Turns an upright shaft's drive into a level wheel axle, inside the closed turret of a floor robot.

- Datum: the point where the two axes cross, at 90°; heights upward.
- Mate: a PA6 pinion of 12 teeth, module 0.6, 20°, on the 2 mm axle. The axle should turn 1.75 times as fast as the shaft.
- Shaft: knurled 2 mm end from height 2.2 up to a 3.5 mm shoulder at 8.55.
- The turret's roof is at 8.6, with a bore of 3.7 for the shaft. The side walls are 6.9 from the shaft's axis.
- 20 mN m at 135 rpm, 73 mN m stalled.
- Greased for life, shut in against hair.
- One in each robot, 200,000 a year.

The ratio gives 12 x 1.75 = 21 teeth. At module 0.6 the toothed rim reaches 6.6 from the axis, 0.3 inside the walls, so this is about the largest gear the turret takes. The teeth are 2 wide. At a mean radius of 5.4 they carry 20 / 5.4 = 3.7 N in running and 13.5 N in stall.

Bevel teeth push their gear away from the crossing point, here upward. I use that. The hub rises to 8.55 and bears on the roof after 0.05 of movement, so the roof sets the mesh and no washer or shim is needed.

The same hub makes the bore 6.35 long, a good grip on the knurl at 1.97 across. It is pressed on to the shaft's shoulder. The hub's lower end stays 1.2 above the axle.

Acetal slides well on the PA6 pinion. The roof is acetal too, which I accept at this low speed and in grease. All teeth face downward and draw straight from the mould.

CAD program (build123d, mm):

```python
"""Bevel gear. Pressed to the shaft's lower shoulder; the teeth push its hub against the carrier's roof, which sets the mesh"""

from math import acos, atan2, cos, degrees, pi, radians, sin, tan
from build123d import *

KNURLED_D = 1.97  # a bore pressed on a knurl, whose rolled crests are 2.18 across and bite by 0.2; they are drawn flush
AXLE_Z = 1
CHAMBER_TOP = 9.6
THRUST_GAP = 0.05
SHAFT_Z = 3.2
SHAFT_STEP = CHAMBER_TOP - THRUST_GAP
MODULE, PRESSURE, THINNING = 0.5, 20, 0.06
BEVEL_MODULE, BEVEL_TEETH, AXLE_TEETH, TOE = 0.6, 21, 12, 0.72  # the bevel teeth are 2 wide
BEVEL_BACK = 5.5
UP = (0, 0, 1)
CUT = Mode.SUBTRACT


def polar(r, angle, about=(0, 0)):
    return about[0] + r * cos(radians(angle)), about[1] + r * sin(radians(angle))


def profile(points, plane=Plane.XZ):
    """A closed outline through (u, v) or (u, v, corner radius)."""
    with BuildSketch() as sketch:
        Polygon(*[p[:2] for p in points], align=None)
        for p in points:
            if len(p) > 2 and p[2] > 0:
                fillet(sketch.vertices().sort_by_distance((*p[:2], 0))[0], p[2])
    return plane * sketch.sketch


def spin(points, at=(0, 0), mode=Mode.ADD):
    """An (r, z) profile revolved about the upright axis through at."""
    return revolve(Pos(*at) * profile(points), Axis((*at, 0), UP), mode=mode)


def half_tooth(teeth, r, module=MODULE):
    """Half the angle of an involute tooth at radius r."""
    pitch_r = module * teeth / 2
    involute = lambda a: tan(a) - a
    reached = acos(min(pitch_r * cos(radians(PRESSURE)) / r, 1))
    return degrees((pi * module / 2 - THINNING) / (2 * pitch_r) + involute(radians(PRESSURE)) - involute(reached))


def bevel_gap(teeth, mate):
    """One tooth gap of a bevel gear on +x, with the apex at the origin."""
    heel = Vector(BEVEL_MODULE * teeth / 2, 0, BEVEL_MODULE * mate / 2)
    virtual = teeth * heel.length / heel.Z
    pitch_r = BEVEL_MODULE * virtual / 2
    radii = [pitch_r + BEVEL_MODULE * k for k in (-1.25, 0, 1.25)]
    flank = [polar(r, 180 / virtual - half_tooth(virtual, r, BEVEL_MODULE), (-pitch_r, 0)) for r in radii]
    with BuildPart() as gap:
        for size in (TOE - 0.09, 1.25):
            with BuildSketch(Plane(heel * size, x_dir=(heel.Z, 0, -heel.X), z_dir=heel)):
                with BuildLine():
                    left, right = ([(u * size, side * v * size) for u, v in flank] for side in (1, -1))
                    ThreePointArc(*left)
                    Line(left[2], right[2])
                    ThreePointArc(*right)
                    Line(right[0], left[0])
                make_face()
        loft(ruled=True)
    return gap.part


def bevel_tip(teeth, mate, size=1):
    """(r, z) on the tip cone: at the heel, or nearer to the apex."""
    cone = atan2(teeth, mate)
    return size * BEVEL_MODULE * (teeth / 2 + cos(cone)), size * BEVEL_MODULE * (mate / 2 - sin(cone))


def bore(d, z0, z1, at=(0, 0)):
    """A bore with a lead-in at both ends."""
    spin([(0, z0), (d / 2 + 0.3, z0), (d / 2, z0 + 0.3), (d / 2, z1 - 0.3), (d / 2 + 0.3, z1), (0, z1)], at, CUT)


toe, heel = bevel_tip(BEVEL_TEETH, AXLE_TEETH, TOE), bevel_tip(BEVEL_TEETH, AXLE_TEETH)
low, high, web = SHAFT_Z - AXLE_Z, SHAFT_STEP - AXLE_Z, toe[1] + 1
with BuildPart() as gear:
    spin([(0, low), (2.4, low), (2.45, web), (toe[0] - 0.55, web), toe, heel, (heel[0], BEVEL_BACK), (2.9, BEVEL_BACK), (2.85, high), (0, high)])
    with PolarLocations(0, BEVEL_TEETH, 90 + 180 / BEVEL_TEETH):
        add(bevel_gap(BEVEL_TEETH, AXLE_TEETH), mode=CUT)
    bore(KNURLED_D, low, high)

result = gear.part
```
